- Function: last spur gear of a three-gear train in a robot's wrist. It drives a short shaft to the tool's reducer.
- Datum: the spacer ring on the shaft that the gear stands against, height 0.
- Shaft: 15 mm, with a 5 × 5 × 16 mm key. A circlip holds the gear at 18 mm.
- The shaft's bearing sleeve surrounds the first 4 mm with a bore of 34 mm.
- Mating gear: module 2, 25 teeth, 20° pressure angle, 49 mm away; its teeth run from 5 to 18 mm.
- Torque: 9 N m rated, 17.5 N m peak, reversing; 4,050 rpm.
- The gear must not rock on its shaft.
- Grease lubricated. One to each robot, 120 a year.

A 49 mm centre distance with 25 teeth opposite leaves 24 teeth here, 52 mm over the tips.

The sleeve is in the way of a plain disc, so the gear has a hub. It is 28 mm across, runs inside the 34 mm bore with 3 mm all round, and reaches the spacer. The teeth start at 5 mm, 1 mm clear of the sleeve, and are 13 mm wide like the mate's.

Peak tooth force is 17.5 / 0.024 = 730 N, about 710 MPa of contact pressure. That asks for case-hardened 16MnCr5, hobbed, with bore and flanks ground.

The bore is 14.98 mm, a light press on the shaft, so the gear can't rock while it reverses. The keyway runs right through, and the hub keeps 4.2 mm over it.

The part in CadQuery (millimetres):

```python
"""Output gear. The face of the spacer ring, height 0 in the brief, lies at z = 78 here."""

from math import acos, cos, pi, radians, sin, tan
import cadquery as cq

LEAD_IN = 0.5

BACKLASH = 0.035
PRESSURE = radians(20)
ROOT_FILLET = [(1.15, 0.41), (1.25, 0.22)]  # depth and half width of the gap, in modules


def half_tooth(module, teeth, r, play=BACKLASH):
    """Half the angle that an involute tooth takes at radius r."""
    slope = acos(min(module * teeth / 2 * cos(PRESSURE) / r, 1))
    return (pi / 2 - play) / teeth + tan(PRESSURE) - PRESSURE - tan(slope) + slope


def tooth_gap(module, teeth, z0, z1):
    """The gap that follows the tooth on +x."""
    pitch = module * teeth / 2
    foot, tip, middle = max(pitch * cos(PRESSURE), pitch - module), pitch + 1.1 * module, pi / teeth

    def at(r, angle):
        return r * cos(angle), r * sin(angle)

    near, far = (
        [at(r, middle + side * (middle - half_tooth(module, teeth, r))) for r in (foot, (foot + tip) / 2, tip)]
        for side in (-1, 1)
    )
    near_root, far_root = (
        [at(pitch - down * module, middle + side * wide * module / (pitch - module)) for down, wide in ROOT_FILLET]
        for side in (-1, 1)
    )
    return (
        cq.Workplane("XY", origin=(0, 0, z0))
        .moveTo(*near[0])
        .threePointArc(near[1], near[2])
        .lineTo(*at(tip + module, middle))
        .lineTo(*far[2])
        .threePointArc(far[1], far[0])
        .threePointArc(far_root[0], far_root[1])
        .lineTo(*near_root[1])
        .threePointArc(near_root[0], near[0])
        .close()
        .extrude(z1 - z0)
    )


TWIST_ROD = 15
# DIN 6885 A key on a shaft along z, on its +x side
KEY_WIDTH, KEY_HEIGHT, KEY_DEPTH = 5, 5, 3
KEY_TOP = TWIST_ROD / 2 - KEY_DEPTH + KEY_HEIGHT + 0.3
TRAIN_MODULE, TEETH = 2, 24  # the reducer takes the whole step down, so that these gears carry 9 N m at the rated torque
TRAIN_FACE = (83, 96)  # the teeth run from, to
TRAIN_HUB = (78, TRAIN_FACE[1])  # the hub runs from, to
HUB = 28
BORE = TWIST_ROD - 0.02

rim = (
    cq.Workplane("XY", origin=(0, 0, TRAIN_FACE[0]))
    .circle(TRAIN_MODULE * (TEETH + 2) / 2)
    .extrude(TRAIN_FACE[1] - TRAIN_FACE[0])
    .edges("%CIRCLE")
    .chamfer(LEAD_IN)
)
part = (
    cq.Workplane("XY", origin=(0, 0, TRAIN_HUB[0]))
    .circle(HUB / 2)
    .extrude(TRAIN_FACE[0] - TRAIN_HUB[0])
    .faces("<Z")
    .edges()
    .chamfer(LEAD_IN)
    .union(rim)
    .faces("<Z")
    .workplane(origin=(0, 0, TRAIN_HUB[0]))
    .hole(BORE)
    .edges("%CIRCLE")
    .edges(cq.selectors.RadiusNthSelector(0))
    .chamfer(LEAD_IN)
)

keyway = cq.Workplane("XY", origin=(0, 0, TRAIN_HUB[0])).box(
    KEY_TOP, KEY_WIDTH, TRAIN_HUB[1] - TRAIN_HUB[0], centered=(False, True, False)
)

gap = tooth_gap(TRAIN_MODULE, TEETH, *TRAIN_FACE).val()
gaps = cq.Workplane("XY").polarArray(0, 0, 360, TEETH).eachpoint(lambda loc: gap.moved(loc))

result = part.cut(keyway).cut(gaps)
```
